An inverted microscope looks up at cells through an adapter that lies in the stage's microplate nest. This part is the whole adapter. It carries one vessel at a time.

- Nest: 128.3 to 128.6 x 86.1 to 86.4 mm, supporting the edges and open in the middle. Footprint 127.76 x 85.48 mm ±0.25, corners R1.6 to 4.8.
- Vessels, both centred on the footprint: a dish with a 65 mm round base, or a square-cornered tray 81.5 to 82 mm long (along the footprint's length) and 56 mm wide.
- Heights from the nest floor: vessel's underside 1.2 mm at most, top of the part 4 mm at most.
- Clear view from below: a 50 mm circle under the dish, 40 x 70 mm under the tray.
- Vessel's shift from centre: 0.75 mm at most.
- A finger presses a vessel with 10 N.
- Mass: 100 g at most.
- Wiped with 70% ethanol; little stray light.
- 1,000 a year.

Two vessels must sit within 1.2 mm of the nest floor, so both seats share one level: 2.5 mm deep in a 3.5 mm plate, which leaves 1 mm ledges. At the corner reliefs a ledge reaches 10.5 mm from its wall. There, 10 N on a 10 mm strip gives 63 MPa, against a yield of about 240 MPa for 6061-T6.

The window is an 88 x 45.5 mm rectangle crossed by a 58 mm circle. The circle opens the view under the dish, and the straight sides still catch the 56 mm tray.

The round seat is 65.5 mm across and the pocket 82.4 x 56.5 mm. Along the plate the dish can shift 0.5 mm at nominal size, and it tips if pressed more than 23 mm from centre. R5 reliefs clear the tray's square corners, and a 0.5 mm chamfer guides vessels in.

At 1,000 a year it is milled from plate. The seats are cut with the smooth face down, so the ledges come parallel to it. Black anodising damps stray light and bears ethanol. The mass is 56 g.

The model, in build123d:

```python
"""Frame plate.

Drawn upside down: the seats open at z = 0, and the smooth face at z = 3.5 rests on the nest floor in use.
"""

from build123d import *

LENGTH = 127.76
WIDTH = 85.48
CORNER_R = 3
THICK = 3.5
EDGE_BREAK = 0.2
WINDOW_L = 88
WINDOW_W = 45.5
WINDOW_R = 3
OPENING_D = 58
LEDGE = 1
LEDGE_BEVEL = 0.4  # leaves the ledge's edge thinner along the two arcs than along the straight sides
SEAT_DEPTH = THICK - LEDGE
SEAT_D = 65.5  # for a culture dish with a 65 mm base; bases under 63 need a holder of their own
POCKET_L = 82.4  # between the end stops, for a Terasaki tray 81.5 to 82 mm long
POCKET_W = 56.5  # for a Terasaki tray 56 mm wide; wider makes don't go in
RELIEF_R = 5  # round reliefs clear the tray's four corners
RELIEF_X = POCKET_L / 2 - RELIEF_R
RELIEF_SPAN = POCKET_W + 2 * RELIEF_R
LEAD_IN = 0.5  # round the mouth of both seats

with BuildPart() as plate:
    with BuildSketch():
        RectangleRounded(LENGTH, WIDTH, CORNER_R)
    extrude(amount=THICK)
    chamfer(plate.edges().filter_by(Plane.XY), EDGE_BREAK)

    # Window
    with BuildSketch():
        RectangleRounded(WINDOW_L, WINDOW_W, WINDOW_R)
        Circle(OPENING_D / 2)
    extrude(amount=THICK, mode=Mode.SUBTRACT)
    smooth_face = plate.faces().sort_by(Axis.Z)[-1]
    chamfer(smooth_face.inner_wires()[0].edges(), EDGE_BREAK)

    # Tray pocket with its corner reliefs, and dish seat
    with BuildSketch():
        Rectangle(POCKET_L, POCKET_W)
        with Locations((-RELIEF_X, 0), (RELIEF_X, 0)):
            SlotOverall(RELIEF_SPAN, 2 * RELIEF_R, rotation=90)
        Circle(SEAT_D / 2)
    extrude(amount=SEAT_DEPTH, mode=Mode.SUBTRACT)
    seat_face = plate.faces().sort_by(Axis.Z)[0]
    chamfer(seat_face.inner_wires()[0].edges(), LEAD_IN)

    # Bevel on the ledge's arcs
    with BuildSketch(Plane.XY.offset(SEAT_DEPTH)):
        Circle(OPENING_D / 2 + LEDGE_BEVEL)
    extrude(amount=LEDGE_BEVEL, taper=45, mode=Mode.SUBTRACT)

result = plate.part
```
